The torso of a seated robot needs a rear skin, three a year. It should look like a muscular back with a groove down the spine, and it carries no load but its own weight.

Datum: the spine's axis, at the top of the motor plate. The skin runs from 349 mm below to 92 mm above, where a 22 mm neck comes out. It meets a front skin in the plane through the axis.

Inside, two motors reach 185 mm to each side, from 10 to 186 mm below the datum. The motor plate ends 202 mm out, and a rear mounting plate lies 63 mm behind the axis. A bracket meets the inner face at four posts, 80 mm either side, 52 and 202 mm below. The arms' plates pass out through the shoulders 16 to 24 mm above the datum and swing ±20°.

Three large, light skins a year justify one simple pattern and no more, so the shell is vacuum formed from ABS and routed afterwards. Its wall is 2.8 mm.

Splitting the torso in its middle plane lets the back leave the pattern straight to the rear. The flanks have about 3° of draft. The shell is up to about 127 mm deep, and the furrow down the spine cuts up to 19 mm into the back's curve. It gives the look asked for and also stiffens the broad, thin surface. At the motors' lower end the inside is still about 9 mm clear of them.

The shoulder openings are routed: everything above the motor plate's top and more than 215 mm from the axis is cut away, with 12 mm corners, so the arm plates swing freely. The edge stops 0.4 mm short of the middle plane, for an even seam. Two 9 mm holes are routed near the waist.

The part in CadQuery (millimetres):

```python
"""Back shell. z is the height above the floor: the brief's datum, the top of the motor plate, is at z = 1012. The rear is +x."""

import math
from functools import cache
import cadquery as cq

SIDES = (-1, 1)  # left, right
DECK_T = 9.53
WAIST_Z = 760
DECK_TOP = 1012
DECK_Z = DECK_TOP - DECK_T
CHEST_SCREWS = [(0, z + DECK_T / 2) for z in (WAIST_Z, DECK_Z)]  # at the bottom of the furrow
TORSO_ROWS = [(652, -30, 30, 52, 2.6, 0), (665, -41, 41, 68, 2.6, 0), (685, -58, 57, 102, 2.5, 0), (710, -78, 77, 146, 2.4, 1), (735, -94, 97, 184, 2.5, 4), (760, -106, 109, 191, 2.5, 7),
              (810, -120, 124, 197, 2.5, 11), (870, -130, 131, 201, 2.6, 15), (930, -136, 126, 207, 2.7, 18), (975, -139, 131, 216, 2.8, 19), (1015, -139, 132, 228, 2.9, 18),
              (1045, -127, 121, 234, 3, 14), (1068, -99, 94, 227, 2.9, 6), (1082, -70, 66, 196, 2.6, 1), (1091, -44, 42, 110, 2.2, 0), (1097, -24, 24, 32, 2, 0), (1106, -17, 17, 17.5, 2, 0), (1118, -16.5, 16.5, 17, 2, 0)]
FURROW_HALF = 55
TORSO_BOTTOM = 663
TORSO_TOP = 1104
TORSO_WALL = 2.8
TORSO_DRAFT = 0.05
TORSO_SEAM = 0.8
OPENING_Y, OPENING_SILL, OPENING_R = 215, 1012, 12
ACCESS_D, WAIST_HOLES = 9, [(s * 137, 717) for s in SIDES]


def eased(rows, count):
    """Rows at even steps, on curves that pass through the given ones and never overshoot them."""
    steps = [math.hypot(b[0] - a[0], max(abs(v - u) for u, v in zip(a[1:4], b[1:4]))) for a, b in zip(rows, rows[1:])]
    rates = [[(v - u) / h for u, v in zip(a, b)] for a, b, h in zip(rows, rows[1:], steps)]
    slopes = [rates[0], *([2 * p * q / (p + q) if p * q > 0 else 0 for p, q in zip(a, b)] for a, b in zip(rates, rates[1:])), rates[-1]]
    out = []
    for i in range(count):
        s, k = i * sum(steps) / (count - 1), 0
        while k < len(steps) - 1 and s > steps[k]:
            s, k = s - steps[k], k + 1
        t, h = s / steps[k], steps[k]
        out.append([(1 + 2 * t) * (1 - t) ** 2 * a + t * (1 - t) ** 2 * h * p + t * t * (3 - 2 * t) * b + t * t * (t - 1) * h * q
                    for a, b, p, q in zip(rows[k], rows[k + 1], slopes[k], slopes[k + 1])])
    return out


def arch(depth, half, n, lean=0.0, count=20):
    """Points (depth, across) on half a superellipse, from one side over its crown to the other; lean is its draft."""
    out = []
    for k in range(count + 1):
        c, s = math.cos(math.pi * k / count), abs(math.sin(math.pi * k / count))
        r = (abs(c) ** n + s ** n) ** (-1 / n)
        out.append((depth * r * s, (half - lean * abs(depth) * r * s) * r * c))
    return out


def spline(points):
    return cq.Edge.makeSpline(points, parameters=list(range(len(points))))


@cache
def torso_net(side, wall):
    """Points on the chest (-1) or back (1), row by row, a wall's thickness under the paint."""
    net = [[cq.Vector(x - side * furrow * math.exp(-(y / FURROW_HALF) ** 2) * (abs(x) > 1), y, z) for x, y in arch(front if side < 0 else back, half, n, TORSO_DRAFT, 24)]
           for z, front, back, half, n, furrow in eased(TORSO_ROWS, 48)]
    inner = []
    for i, row in enumerate(net):
        inner.append([])
        for j, p in enumerate(row):
            normal = (row[min(j + 1, len(row) - 1)] - row[max(j - 1, 0)]).cross(net[min(i + 1, len(net) - 1)][j] - net[max(i - 1, 0)][j]) * side
            normal = cq.Vector(0 if j in (0, len(row) - 1) else normal.x, normal.y, 0 if i in (0, len(net) - 1) else normal.z)
            inner[-1].append(p + normal.normalized() * wall)
    return inner


SHELL_HOLES = {-1: WAIST_HOLES + CHEST_SCREWS, 1: WAIST_HOLES}
side = 1

sections = [cq.Wire.assembleEdges([spline(a), cq.Edge.makeLine(a[-1], b[-1]), spline(b[::-1]), cq.Edge.makeLine(b[0], a[0])])
            for a, b in zip(torso_net(side, 0.0), torso_net(side, TORSO_WALL))]

# the shell's room, from the seam outwards
room = (
    cq.Workplane("XY")
    .box(200, 600, TORSO_TOP - TORSO_BOTTOM, centered=(True, True, False))
    .translate((side * (TORSO_SEAM / 2 + 100), 0, TORSO_BOTTOM))
)

# shoulder openings
openings = (
    cq.Workplane("YZ")
    .pushPoints([(s * (OPENING_Y + 50), OPENING_SILL + 60) for s in SIDES])
    .rect(100, 120)
    .extrude(side * 200)
    .edges("|X")
    .fillet(OPENING_R)
)

holes = cq.Workplane("YZ").pushPoints(SHELL_HOLES[side]).circle(ACCESS_D / 2).extrude(side * 200)

result = cq.Workplane(obj=cq.Solid.makeLoft(sections)).intersect(room).cut(openings).cut(holes)
```
